The tail of a tracked robot has to carry everything that a user reaches from behind: two rocker switches (cut-out 19.2 x 13 mm, rim 21 x 15 mm), a USB socket (opening 13 x 9.5 mm, M3 ears 28 mm apart, 35 mm overall), a charge socket with an 8 mm thread, and two range sensors that look straight back. Each sensor is a 45 x 20 mm board with two 16 mm cans 26 mm apart and M2 holes on 41 x 16.5 mm. The part fits between side plates 82 mm apart, with two M4 clearance holes each, one 13 mm above the other. From the lower hole, the plates' rear edge stands 8 mm behind; it is upright from 22 mm below to 22.8 mm above, then leans forward at 55 degrees from level up to 58.5 mm. Dry rooms, 1,000 a year.

Following the side plates' edge gives two faces for two jobs: an upright one for the sensors and the charger, and a sloping one where a hand finds the switches. One fold in 1 mm steel makes both. The part is laser cut, folded and powder coated.

Two sensors lying side by side need 90 mm, more than the hull has, so they stand upright. The charge socket fits between them.

On the slope, flat rockers and the USB socket would fill 21 + 21 + 35 = 77 mm, the whole flat width. Turned upright, the rockers take 15 mm each and leave room, and their upper wing is on. They stand 27 mm either side of the middle.

Two flanges, 16 mm long and 30 mm high, fold forward and carry M4 rivet nuts. They lie 0.5 mm inside the side plates, which is the height of the nuts' heads.

The part in CadQuery (millimetres):

```python
"""Rear plate. An upright face for two range sensors and the charge socket, under a sloping panel for the switches and the USB socket.

x is the robot's left, from its middle; y points to the tail, and the floor is z = 0. The side plates' lower holes lie at y = 101, z = 62.
"""

import math
import cadquery as cq

SHEET = 1  # the folded body
BEND_R = 1  # inside radius of every bend
FOLD = BEND_R + SHEET  # from a flange's outer face to the start of its bend
CLEAR = {2: 2.4, 3: 3.4, 4: 4.5, 5: 5.5, 6: 6.6}  # clearance holes by thread
RIVET_HOLE = {4: 6, 5: 7}
RIVET_HEAD = 0.5  # a reduced head's height
HULL_X = 41  # inner face of a side plate, from the robot's middle
FLANGE_X = HULL_X - RIVET_HEAD  # outer face of the flanges that lie between the plates
FLAT_X = FLANGE_X - FOLD  # where their bends start
SHOULDER_Z = 120.5
TAIL_Y = 109
TAIL_SLOPE = 55
TAIL_TOP_Y = 84
TAIL_KNEE_Z = SHOULDER_Z - (TAIL_Y - TAIL_TOP_Y) * math.tan(math.radians(TAIL_SLOPE))
REAR_SCREWS = [(101, 62), (101, 75)]
REAR_BOTTOM_Z, REAR_FLANGE_L, REAR_FLANGE_H = 35, 16, 30
PANEL_L, ROCKER_X, PANEL_MID = 31, 27, 16.5  # the sloping switch panel
ROCKER_CUT = (19.2, 13)
JACK_D = 8
JACK_Z = 75
USB_CUT = (13, 9.5)
USB_EAR_PITCH = 28
REAR_SONAR_X, REAR_SONAR_Z = 21.5, 59.5
CAN_PITCH = 26
TRANSDUCER_HOLE = 16.5
SONAR_HOLES = (41, 16.5)


def slant(point, angle, length):
    """The point that lies length away at angle."""
    return point[0] + length * math.cos(math.radians(angle)), point[1] + length * math.sin(math.radians(angle))


SONAR_POSTS = [(i * SONAR_HOLES[0] / 2, i * SONAR_HOLES[1] / 2) for i in (-1, 1)]
knee = (TAIL_Y, TAIL_KNEE_Z)
PANEL = cq.Plane(
    origin=(0, *slant(knee, 180 - TAIL_SLOPE, PANEL_MID)),
    xDir=(1, 0, 0),
    normal=(0, math.sin(math.radians(TAIL_SLOPE)), math.cos(math.radians(TAIL_SLOPE))),
)
REAR_SONARS = [
    cq.Plane(origin=(side * REAR_SONAR_X, TAIL_Y, REAR_SONAR_Z), xDir=(0, 0, -side), normal=(0, 1, 0))
    for side in (1, -1)
]
JACK = cq.Plane(origin=(0, TAIL_Y, JACK_Z), xDir=(1, 0, 0), normal=(0, 1, 0))

# the upright face and the sloping panel
top = slant(knee, 180 - TAIL_SLOPE, PANEL_L)
inner_top = slant(top, 270 - TAIL_SLOPE, SHEET)
inner_knee = (TAIL_Y - SHEET, TAIL_KNEE_Z - SHEET * math.tan(math.radians((90 - TAIL_SLOPE) / 2)))
plate = (
    cq.Workplane("YZ", origin=(-FLAT_X, 0, 0))
    .polyline([top, knee, (TAIL_Y, REAR_BOTTOM_Z), (TAIL_Y - SHEET, REAR_BOTTOM_Z), inner_knee, inner_top])
    .close()
    .extrude(2 * FLAT_X)
    .edges(cq.selectors.NearestToPointSelector((0, *inner_knee)))
    .fillet(BEND_R)
    .edges(cq.selectors.NearestToPointSelector((0, *knee)))
    .fillet(BEND_R + SHEET)
)

# switches and USB socket
panel_cutouts = (
    cq.Sketch()
    .rect(*USB_CUT)
    .vertices()
    .fillet(1.5)
    .reset()
    .rarray(2 * ROCKER_X, 1, 2, 1)
    .rect(ROCKER_CUT[1], ROCKER_CUT[0])
    .reset()
    .rarray(USB_EAR_PITCH, 1, 2, 1)
    .circle(CLEAR[3] / 2)
    .reset()
)
plate = plate.cut(cq.Workplane(PANEL).placeSketch(panel_cutouts).extrude(-SHEET))

# charge socket
plate = plate.cut(cq.Workplane(JACK).circle(JACK_D / 2 + 0.15).extrude(-SHEET))

# holes for each ultrasonic module's two cans and for its posts
for place in REAR_SONARS:
    plate = plate.cut(cq.Workplane(place).rarray(CAN_PITCH, 1, 2, 1).circle(TRANSDUCER_HOLE / 2).extrude(-SHEET))
    plate = plate.cut(cq.Workplane(place).pushPoints(SONAR_POSTS).circle(CLEAR[2] / 2).extrude(-SHEET))

# side flanges with their bends
middle = (REAR_SCREWS[0][1] + REAR_SCREWS[1][1]) / 2
bend_y = TAIL_Y - FOLD
diagonal = math.sqrt(0.5)
flange = (
    cq.Workplane("XY", origin=(0, 0, middle - REAR_FLANGE_H / 2))
    .moveTo(FLAT_X, TAIL_Y)
    .threePointArc((FLAT_X + FOLD * diagonal, bend_y + FOLD * diagonal), (FLANGE_X, bend_y))
    .lineTo(FLANGE_X, TAIL_Y - REAR_FLANGE_L)
    .lineTo(FLANGE_X - SHEET, TAIL_Y - REAR_FLANGE_L)
    .lineTo(FLANGE_X - SHEET, bend_y)
    .threePointArc((FLAT_X + BEND_R * diagonal, bend_y + BEND_R * diagonal), (FLAT_X, TAIL_Y - SHEET))
    .close()
    .extrude(REAR_FLANGE_H)
    .edges("|X and <Y")
    .fillet(1.5)
    .cut(cq.Workplane("YZ").pushPoints(REAR_SCREWS).circle(RIVET_HOLE[4] / 2).extrude(HULL_X))
)

result = plate.union(flange).union(flange.mirror("YZ"))
```
